A 28 g toy quadcopter is stored in a square well in its controller, and buyers should see it there. Please design the cover.

Datum: well centre, heights from the controller's face, y toward the hinge. The well is 54.4 square with 4.6 corners. The stored propellers reach 27 from the centre lines, and their hubs stand 4.0 above the face. On both sides of the well, from x = ±28.9 outward, the controller stands 1.5 above that face.

The hinge axis is at y = 31.6, height 1.3. Two 2 mm steel pins, held in barrels from x = ±16.4 outward, reach in to x = ±11. There is a pocket round each pin's inner end, 2.4 below the axis. At the opposite side a notch 11 wide has a ledge to hook under: edge at y = −28.85, underside 4.5 below the face, floor 7.6 below.

It opens by a fingernail to about 100° and stays shut when the controller is shaken or carried upside down. 100,000 a year.

It has to be clear and to include a spring catch, so polycarbonate, injection moulded. The cover is 57 square with 1.3 walls and stands 6.5 above the face, which leaves 1.2 over the hubs.

The catch is a strip of the front wall, 9 wide, freed by a slit on each side and carried down into the notch. From the slits' tops to the barb it is about 10 mm long. The barb catches 0.45 under the ledge on a 50° ramp. I estimate that it opens at about 6 N, still to be tested. The aircraft weighs 0.28 N, so shaking won't do it. Lips 1.2 deep beside the catch and on both sides give a nail something to lift.

Two lugs with 2.2 holes turn on the pins. Each has a heel that lands on the controller's face at 100° and stops the cover there. It lands only 2.8 behind the pins, so they have to hold the cover down: each newton that pushes its free edge further back puts about 21 N on the two of them.

The model, in FreeCAD:

```python
"""Lid, closed. Here the well's centre is at y = 4.4 and the controller's face at z = 30."""

from math import cos, pi, radians, sin, tan
import FreeCAD as App
import Part
from FreeCAD import Vector

DRAFT = 1.0
GRIP_FACE = 30
BAY_Y = 4.4
BAY_CORNER = 4.6
LID, LID_T, LID_TOP = 57, 1.3, 36.5
NAIL_LIP, NAIL_LIP_X, NAIL_LIP_Z, SIDE_LIP_HALF = 1.2, (6.5, 12), 33, 3
HINGE_Y, HINGE_Z, KNUCKLE_D, LID_SWING = 36, 31.3, 4.4, 100
LUG_X = (11.4, 16.2)
HINGE_PIN = (2, 10)
CATCH_W, CATCH_T, CATCH_GAP = 9, 1.05, 0.35
CATCH = 0.45
CATCH_RAMP = 50
CATCH_LEDGE = 25.5
CATCH_LOW = 22.8


def lean(z0, z1, draft):
    return abs(z1 - z0) * tan(radians(draft))


def outline(x0, x1, y0, y1, z, corner=0):
    """A rectangular wire at height z, with rounded corners if corner is given."""
    if not corner:
        points = [Vector(x0, y0, z), Vector(x1, y0, z), Vector(x1, y1, z), Vector(x0, y1, z)]
        return Part.makePolygon(points + points[:1])
    centres = [
        Vector(x0 + corner, y0 + corner, z),
        Vector(x1 - corner, y0 + corner, z),
        Vector(x1 - corner, y1 - corner, z),
        Vector(x0 + corner, y1 - corner, z),
    ]
    starts = (pi, 1.5 * pi, 0, 0.5 * pi)
    arcs = [
        Part.ArcOfCircle(Part.Circle(c, Vector(0, 0, 1), corner), a, a + pi / 2).toShape()
        for c, a in zip(centres, starts)
    ]
    edges = []
    for arc, following in zip(arcs, arcs[1:] + arcs[:1]):
        start = arc.valueAt(arc.LastParameter)
        end = following.valueAt(following.FirstParameter)
        edges += [arc, Part.LineSegment(start, end).toShape()]
    return Part.Wire(edges)


def block(xs, ys, z0, z1, draft=0, corner=0):
    """A box between two x and two y; draft narrows it toward z1."""
    (x0, x1), (y0, y1) = sorted(xs), sorted(ys)
    if not draft and not corner:
        return Part.makeBox(x1 - x0, y1 - y0, z1 - z0, Vector(x0, y0, z0))
    by = lean(z0, z1, draft)
    first = outline(x0, x1, y0, y1, z0, corner)
    last = outline(x0 + by, x1 - by, y0 + by, y1 - by, z1, max(corner - by, 0.1) if corner else 0)
    return Part.makeLoft([first, last], True, True)


def across(points, x0, x1):
    """A profile of (y, z) points, from x0 to x1."""
    corners = [Vector(x0, y, z) for y, z in points]
    return Part.Face(Part.makePolygon(corners + corners[:1])).extrude(Vector(x1 - x0, 0, 0))


LID_FRONT = BAY_Y - LID / 2
CATCH_CREST = CATCH_LEDGE - 0.05 - CATCH / tan(radians(CATCH_RAMP))


def pin_hole(d, xs, lead=0.2):
    """Along the lid's hinge, drawn out toward the side."""
    tools = []
    for side in (-1, 1):
        mouth, inward = Vector(side * xs[1], HINGE_Y, HINGE_Z), Vector(-side, 0, 0)
        tools.append(Part.makeCylinder(d / 2, xs[1] - xs[0], mouth, inward))
        tools.append(Part.makeCone(d / 2 + lead, d / 2, lead, mouth, inward))
    return tools


def nail_lips(z0, z1):
    """Two beside the lid's catch, and one on each side."""
    lips = []
    for side in (-1, 1):
        lips.append(block([side * x for x in NAIL_LIP_X], (LID_FRONT - NAIL_LIP, LID_FRONT + LID_T / 2), z0, z1))
        lips.append(block((side * (LID - LID_T) / 2, side * (LID / 2 + NAIL_LIP)), (BAY_Y - SIDE_LIP_HALF, BAY_Y + SIDE_LIP_HALF), z0, z1))
    return lips


def make_lid():
    low, r = GRIP_FACE, KNUCKLE_D / 2
    heel = 3.0  # lands on the face when the lid is open
    heel_back = (HINGE_Z - GRIP_FACE + heel * cos(radians(LID_SWING))) / sin(radians(LID_SWING))

    half = LID / 2
    lid = block((-half, half), (BAY_Y - half, BAY_Y + half), low, LID_TOP, draft=DRAFT, corner=BAY_CORNER + LID_T)
    lid = lid.makeFillet(1.5, [e for e in lid.Edges if abs(e.CenterOfMass.z - LID_TOP) < 0.001])
    half = LID / 2 - LID_T
    lid = lid.cut(block((-half, half), (BAY_Y - half, BAY_Y + half), low, LID_TOP - LID_T, draft=DRAFT, corner=BAY_CORNER))

    for side in (-1, 1):
        lug = sorted(side * x for x in LUG_X)
        lid = lid.fuse(block(lug, (BAY_Y + LID / 2 - 0.6, HINGE_Y + heel_back), HINGE_Z - 1, HINGE_Z + heel))
        lid = lid.fuse(Part.makeCylinder(r, lug[1] - lug[0], Vector(lug[0], HINGE_Y, HINGE_Z), Vector(1, 0, 0)))
        lid = lid.cut(block((side * CATCH_W / 2, side * (CATCH_W / 2 + 1)), (LID_FRONT - 1, LID_FRONT + 2), low, LID_TOP - LID_T - 0.3, draft=DRAFT))

    for lip in nail_lips(NAIL_LIP_Z, NAIL_LIP_Z + LID_T):
        lid = lid.fuse(lip)
    for tool in pin_hole(HINGE_PIN[0] + 0.2, LUG_X):
        lid = lid.cut(tool)

    barb, face = LID_FRONT - CATCH_GAP - CATCH, LID_FRONT - lean(low, CATCH_LEDGE, DRAFT)  # the catch
    ramp_top = CATCH_CREST + (face - barb) / tan(radians(CATCH_RAMP))
    lid = lid.fuse(across([(LID_FRONT, low), (face, ramp_top), (barb, CATCH_CREST), (barb, CATCH_CREST - 0.2), (face, CATCH_LOW), (face + CATCH_T, CATCH_LOW), (LID_FRONT + LID_T, low)], -CATCH_W / 2, CATCH_W / 2))
    return lid.removeSplitter()


result = make_lid()
Part.show(result)
```
